We need 20,000 shafts a year for a small fan motor whose rotor drives the blades directly. The shaft transmits no torque to them; it only keeps the rotor on its axis at 2,550 rpm, for 35,000 hours.

The datum is the end face of the rotor's hub, which has a 7.00 mm bore, 14 mm deep. Going away from the hub, one 608 bearing (8 mm bore, 7 mm wide) sits at 0 to 7 mm and a second at 51 to 58 mm. Both are pressed on from the free end once the shaft is in the hub. A standard 8 mm circlip must hold the outer face of the second bearing against a 30 N spring preload. A fixed plate stands at 62 mm.

The axis is horizontal. The rotor weighs about 1.5 kg, and its centre of gravity lies 18 mm from the datum, on the bearings' side.

With no torque to the blades, the shaft is sized by its bearings. The bending is small: 15 N x 18 mm on the 7 mm spigot, with a section modulus of 34 mm³, gives 8 MPa.

I turn it from C45, harden the skin and grind the fits. The spigot is 7.035 mm, a press fit in the hub, and 13.5 mm long, so it ends inside the bore. The step up to 8 mm stops on the hub's face and sets the depth.

The two journals are 8.005 mm, a light press fit. Between them the shaft is 7.9 mm for 42 mm. The first bearing has to travel the whole way from the free end, and on this waist it slides freely; a full-size shaft would grip it all along.

The circlip's groove is 7.6 mm across and 0.9 mm wide. It starts 0.1 mm inside the second bearing's outer face, so the clip can lie against the bearing. The free end is chamfered and stops 1.5 mm short of the plate.

CAD program (CadQuery, mm):

```python
"""Shaft, along z toward its free end. The datum, the end face of the rotor's hub, is at z = 51."""

import cadquery as cq

BEARING_W = 7
SHAFT_D = 8
LOWER_BEARING_Z = 51
UPPER_BEARING_Z = 102
CLIP_Z, CLIP_GROOVE_D, CLIP_GROOVE_W = UPPER_BEARING_Z + BEARING_W, 7.6, 0.9  # DIN 471
SHAFT_Z, SHAFT_END, HUB_BORE, SHAFT_WAIST = 37.5, 111.5, 7, 7.9
BEARING_PRESS = 0.005
SHAFT_PRESS = 0.035


def round_part(points):
    """A solid turned about z from (radius, z) points."""
    return cq.Workplane("XZ").polyline(points).close().revolve(360, (0, 0, 0), (0, 1, 0))


def shaft_steps():
    """(radius, z) of what is ground: the spigot, the shoulder that stops on the hub, and two k5 journals with a waist between."""
    spigot, r, waist = (HUB_BORE + SHAFT_PRESS) / 2, (SHAFT_D + BEARING_PRESS) / 2, SHAFT_WAIST / 2
    z0, z1 = LOWER_BEARING_Z + BEARING_W, UPPER_BEARING_Z
    return [(spigot, SHAFT_Z + 0.5), (spigot, LOWER_BEARING_Z), (r, LOWER_BEARING_Z), (r, z0), (waist, z0 + 1), (waist, z1 - 1), (r, z1), (r, SHAFT_END - 0.5)]


def make_washer(bore, d, thick):
    return round_part([(bore / 2, 0), (d / 2, 0), (d / 2, thick), (bore / 2, thick)])


shaft = round_part(
    [(0, SHAFT_Z), (HUB_BORE / 2 - 0.5, SHAFT_Z), *shaft_steps(), (SHAFT_D / 2 - 0.5, SHAFT_END), (0, SHAFT_END)]
).cut(make_washer(CLIP_GROOVE_D, SHAFT_D + 1, CLIP_GROOVE_W).translate((0, 0, CLIP_Z - 0.1)))

result = shaft
```
